- Outer rim of the frame that holds a drone's motor and tilts with it.
- Datum: frame centre, x along the tilt axis, z along the rotor axis. The hoop's underside is at z = 6.
- Four spokes, 2 mm thick, come up from the motor at 30, 150, 210 and 330 degrees and grip the hoop from outside.
- Two pivot blocks lie under it on the x axis, with M3 threads at x = ±87, y = ±13.4. Their lips stand at 93.2 mm radius.
- The propeller sweeps 76 mm radius, from about z = 27 up.
- Thrust of 9.8 N enters equally through the spokes and leaves through the blocks.
- A servo tilts the frame through one of the blocks, with 0.5 N m at most.
- The whole frame turns inside a ring of 102 mm radius.
- Needed: twenty a year, as light as the load allows.

A flat ring of 2.4 mm FR4, drilled and routed, meets this. Its outside radius of 93 mm fits the blocks' lips, and its inner radius of 82 mm leaves 6 mm beyond the propeller's tips.

Each spoke brings 2.45 N. The critical stretch runs from a spoke to the block's nearest screw, about 32 mm: 80 N mm. The screw hole leaves 7.6 mm of width there, so thrust alone gives about 11 MPa. The servo's 500 N mm divides between the two sides of its block, at most 250 N mm each. With the thrust that makes 330 N mm: about 45 MPa at the hole, and at most 63 MPa where only 5.5 mm of width is left. Both are small for glass-epoxy, which bears some 300 MPa in bending. That allows arc slots 5.5 mm wide in most of the ring, with 2.75 mm rims on both sides.

At each spoke the outer edge has a notch 0.8 mm deep and 2.3 mm wide. It sets the spoke's angle and leaves 0.3 mm for adhesive and sheet tolerance. The notch corners are relieved, because a round cutter would otherwise keep the square spoke from seating.

CAD program (FreeCAD, mm):

```python
"""Hoop. Its underside is drawn at z = 0, which is z = 6 from the frame's centre."""

import math
import FreeCAD as App
import Part
from FreeCAD import Vector

MEDIUM_SHEET = 2.4
THIN_SHEET = 2
SLOT_PLAY = 0.3  # for the sheet's thickness and the cut; epoxy fills it
ROUTER_R = 0.6  # inside corners; those that take a square edge are relieved
M3_CLEAR = 3.4
HOOP_IN = 82
HOOP_OUT = 93
HOOP_SLOT = 5.5
HOOP_NOTCH = 0.8
HOOP_MID = (HOOP_IN + HOOP_OUT) / 2
SPOKE_ANGLES = (30, 150, 210, 330)
BLOCK_R = 88
BLOCK_X = 13.4


def polar(radius, angle):
    return radius * math.cos(math.radians(angle)), radius * math.sin(math.radians(angle))


def on_circle(radius, x):
    return x, math.sqrt(radius**2 - x**2)


def turned(point, angle):
    x, y = polar(1, angle)
    return point[0] * x - point[1] * y, point[0] * y + point[1] * x


def reliefs(corners):
    """Router cuts into the corners of a notch, so that a square edge seats in it."""
    return [Part.makeCylinder(ROUTER_R, MEDIUM_SHEET, Vector(x, y, 0)) for x, y in corners]


def spoke_notches(radius, depth):
    half = (THIN_SHEET + SLOT_PLAY) / 2
    notch = Part.makeBox(2 * depth, 2 * half, MEDIUM_SHEET, Vector(radius - depth, -half, 0))
    notch = notch.fuse(reliefs([(radius - depth, side * (half - ROUTER_R / 2)) for side in (1, -1)]))
    return [notch.rotated(Vector(0, 0, 0), Vector(0, 0, 1), angle) for angle in SPOKE_ANGLES]


def arc(*points):
    return Part.Arc(*[Vector(x, y, 0) for x, y in points]).toShape()


def arc_slot(centre, span):
    r = HOOP_SLOT / 2
    start, end = centre - span, centre + span
    inner, outer = HOOP_MID - r, HOOP_MID + r
    wire = Part.Wire([
        arc(polar(outer, start), polar(outer, centre), polar(outer, end)),
        arc(polar(outer, end), turned((HOOP_MID, r), end), polar(inner, end)),
        arc(polar(inner, end), polar(inner, centre), polar(inner, start)),
        arc(polar(inner, start), turned((HOOP_MID, -r), start), polar(outer, start)),
    ])
    return Part.Face(wire).extrude(Vector(0, 0, MEDIUM_SHEET))


def bow_ends(radius, x):
    return [on_circle(radius, x), on_circle(radius, -x)]


def holes(points, d, z0, z1):
    return [Part.makeCylinder(d / 2, z1 - z0, Vector(x, y, z0)) for x, y in points]


slots = [(side + 37.5 + 15 * k, 4.8) for side in (0, 180) for k in range(8)]
slots += [(side + way * 20.5, 4.5) for side in (0, 180) for way in (1, -1)]

hoop = Part.makeCylinder(HOOP_OUT, MEDIUM_SHEET).cut(Part.makeCylinder(HOOP_IN, MEDIUM_SHEET))
cuts = [arc_slot(centre, span) for centre, span in slots]
cuts += spoke_notches(HOOP_OUT, HOOP_NOTCH)
cuts += holes([turned(p, a) for p in bow_ends(BLOCK_R, BLOCK_X) for a in (90, -90)], M3_CLEAR, 0, MEDIUM_SHEET)
cuts += holes([turned(p, a) for p in bow_ends(HOOP_MID, 4.4) for a in (90, -90)], 5, 0, MEDIUM_SHEET)
hoop = hoop.cut(cuts).removeSplitter()

result = hoop
Part.show(result)
```
